An indoor wall box for fibre cable has a steel door on an upright hinge, and this pin joins the two. The box is padlocked in public corridors, so nobody may be able to draw or push the pin out from outside.

Heights are from the box's lower edge.
- Eleven interleaved knuckles, bore 3.3 mm, outside 6.3 mm before painting, fill heights 1 to 149 mm, with 0.5 mm between neighbours.
- Nothing may stand out below 0 or above 150 mm.
- The door weighs about 0.6 kg. A person leaning on its open edge adds 50 N at 327 mm from the axis. The box's outermost knuckles, 110 mm apart, then push sideways with about 160 N each.
- It turns by hand through about 185 degrees, in dry indoor air.
- It goes in after both sheets are painted.
- Yearly need: 3,000.

A clip or a bent end could be undone from outside, so the pin gets a solid head at each end. The heads are 4.8 mm across and 1 mm high. They fill the recesses above and below the knuckles, finish flush at 0 and 150 mm, and overlap the 3.3 mm bore by 0.75 mm all round.

The shank is 3 mm wire, a stock size that leaves 0.3 mm of play in the bare bores, for knuckles that are never quite in line. Where paint gets in, at about 0.07 mm a side, some 0.15 mm of it is left. Strength does not decide it: 160 N on 7.1 mm² is 23 N/mm² in shear.

The steel is C10C, a cold-heading grade, because both heads are formed cold. The first is made with the pin, which is then blackened. The second is spun on after the pin has been slid through the painted hinge.

CAD program (CadQuery, mm):

```python
"""Hinge pin. With a tail it is the pin before riveting, and reaches the tail's length plus 0.5 mm below the lowest knuckle."""

import cadquery as cq

HEIGHT = 150
PIN_D, PIN_HEAD_D, PIN_HEAD_H = 3, 4.8, 1
tail = None

pin = (
    cq.Workplane("XY", origin=(0, 0, HEIGHT))
    .circle(PIN_HEAD_D / 2)
    .extrude(-PIN_HEAD_H)
    .circle(PIN_D / 2)
    .extrude(-(HEIGHT - PIN_HEAD_H + (tail or 0)))
)
if not tail:
    pin = pin.union(cq.Workplane("XY").circle(PIN_HEAD_D / 2).extrude(PIN_HEAD_H))

result = pin
```
